- Two of these let a truck's sprung drive unit slide up and down on two fixed posts. 600 a year.
- Posts: 30 mm, ground, 400 mm apart. Heights count from the floor, at normal ride height.
- The drive unit's plate, 20 mm thick structural steel, lies at 354 to 374 mm. The part is fixed in it.
- Travel: 20 mm down, 12 mm up. The shelf under the post has its top at 180 mm, the cap above its underside at 540 mm. A stop tube, 42.4 mm outside, hangs from the cap round the post, down to 466 mm.
- A coil spring, 56 mm inside, stands round the part on the plate and presses down with 2 kN.
- Braking pulls at the wheel's foot, floor level, with 1.95 kN per post.
- It must slide freely without regular greasing, in hall dust.

Braking tries to tip the drive unit, and the tilt must not jam the slide. The distance between the bearing places decides this. The sleeve is 250 mm long, with a 34 mm seat 26 mm deep at each end for a dry bush. The bushes' middles are 226 mm apart and take 3.8 and 1.85 kN. At a friction of 0.1 they drag with 0.57 kN against the spring's 2 kN. A sleeve from the same foot that ended at the plate's top would drag with 0.76 kN, a third more.

Between the seats the bore is 32 mm, so the post touches only the bushes. The outside is 50 mm: 8 mm of wall round the seats, and 3 mm clear inside the spring.

It is turned from thick S355 tube, which welds well to the plate. On the plate's top the weld lies flush, in a bevel round the hole, as a fillet wider than 3 mm would lift the spring. Welding pulls the bores out of line, so the seats are finished once both sleeves are in. Chamfers of 0.8 mm lead the bushes in.

The part in build123d (millimetres):

```python
"""Guide sleeve. Z = 0 is its foot, 202 mm above the floor at normal ride height."""

from build123d import *

LEAD_IN = 0.8
SLEEVE_D = 50
SLEEVE_L = 250
SLEEVE_BORE = 32
BUSH_SEAT = (34, 26)
Z = Vector(0, 0, 1)
STANDING = (Align.CENTER, Align.CENTER, Align.MIN)


def on(x, y, z, way=Z):
    """A place whose Z axis points that way."""
    return Plane((x, y, z), z_dir=way).location


def boss(d, length, start, way=Z, mode=Mode.ADD):
    with Locations(on(*start, way)):
        Cylinder(d / 2, length, align=STANDING, mode=mode)


def bore(d, depth, start, way=Z):
    boss(d, depth, start, way, Mode.SUBTRACT)


with BuildPart() as part:
    Cylinder(SLEEVE_D / 2, SLEEVE_L, align=STANDING)
    Hole(SLEEVE_BORE / 2)
    bore(*BUSH_SEAT, (0, 0, 0))
    bore(*BUSH_SEAT, (0, 0, SLEEVE_L), -Z)
    chamfer([e for k in (0, -1) for e in faces().sort_by(Axis.Z)[k].edges()], LEAD_IN)

result = part.part
```
